A pump valve needs something to guide its poppet, stop it and back its spring. Heights are from the floor of the valve's bore, which is 20.5 mm wide from 5.5 mm up.
- Seat: a shoulder 18.9 mm across at 5 mm, then a 15 mm barb with its underside at 6.1 mm, to snap onto.
- Poppet: 12.8 mm across; rests at 7 mm, is 4 mm high and lifts 2.5 mm.
- Spring: 7 mm inside, 8.2 mm outside, between 8.5 and 18 mm.
- A screwed cap ends at 20 mm and holds the stack down. It has a 12 mm hollow in its end.
- Up to 0.29 L/s leaves sideways.
- The water round it goes from 0 to 290 bar on each stroke, at up to about 65 °C.
- 48,000 a year.

Pressure acts on all sides here, and it must also reach the hollow in the cap. A closed roof would carry 29 × 113 mm² = 3.3 kN over that hollow, far too much for 2 mm of plastic. So the roof is only 10 mm across and hangs on four legs. Between it and the hollow's edge, about 24 mm² stay open.

The legs start 3.2 mm wide. They guide the poppet, leave the sides open for the flow and bear on the cap outside its hollow. A pin under the roof ends at 13.5 mm and stops the poppet; the spring stands round it.

At 48,000 a year this is an injection moulding. Acetal takes the water and the knocks, and it is springy enough for a 14.4 mm bead to snap over the barb. The ledge is narrow, but it only has to hold the valve together until the cap is on.

The part in CadQuery (millimetres):

```python
"""Valve cage."""

from math import radians, tan
import cadquery as cq

DRAFT = 1.5
VALVE_DEPTH = 36
CAP_L = 16
SEAT_FACE = 7
POPPET_H = 4
LIFT = 2.5
CAGE_TOP = VALVE_DEPTH - CAP_L
CAGE_ROOF = 2
CAGE_ROOF_D = 10


def turned(outside):
    """A body about z from (diameter, z) corners that rise in z."""
    points = [(0, outside[0][1]), *[(d / 2, z) for d, z in outside], (0, outside[-1][1])]
    return cq.Workplane("XZ").polyline(points).close().revolve(360, (0, 0, 0), (0, 1, 0))


SNAP_D = 15
SNAP_BEAD = 14.4

roof, stop = CAGE_TOP - CAGE_ROOF, SEAT_FACE + POPPET_H + LIFT

# the cage's inside: the bead that snaps over the seat's barb, and the poppet's guide
cage_room = turned([
    (SNAP_D + 0.1, 5),
    (SNAP_BEAD, 5.5),
    (SNAP_BEAD, 5.8),
    (SNAP_D + 0.1, 6.15),
    (SNAP_D + 0.1, SEAT_FACE + 0.2),
    (13.4, SEAT_FACE + 0.2),
    (13.1, roof),
])

legs = (
    cq.Workplane("XY", origin=(0, 0, SEAT_FACE))
    .rect(20, 3.2)
    .extrude(CAGE_TOP - SEAT_FACE, taper=DRAFT)
    .union(
        cq.Workplane("XY", origin=(0, 0, SEAT_FACE))
        .rect(3.2, 20)
        .extrude(CAGE_TOP - SEAT_FACE, taper=DRAFT)
    )
    .intersect(turned([(18.4, SEAT_FACE + 0.2), (17, CAGE_TOP)]))
)

# the spring's seat; four windows round it let the pressure into the cap's hollow
spring_seat = turned([(CAGE_ROOF_D + 2 * CAGE_ROOF * tan(radians(3)), roof), (CAGE_ROOF_D, CAGE_TOP)])

cage = (
    turned([(18.6, 5), (18.4, SEAT_FACE + 0.2)])
    .union(legs)
    .union(spring_seat)
    .cut(cage_room)
    .union(turned([(3, stop), (3.4, roof)]))  # the stop that the spring stands round
)

result = cage
```
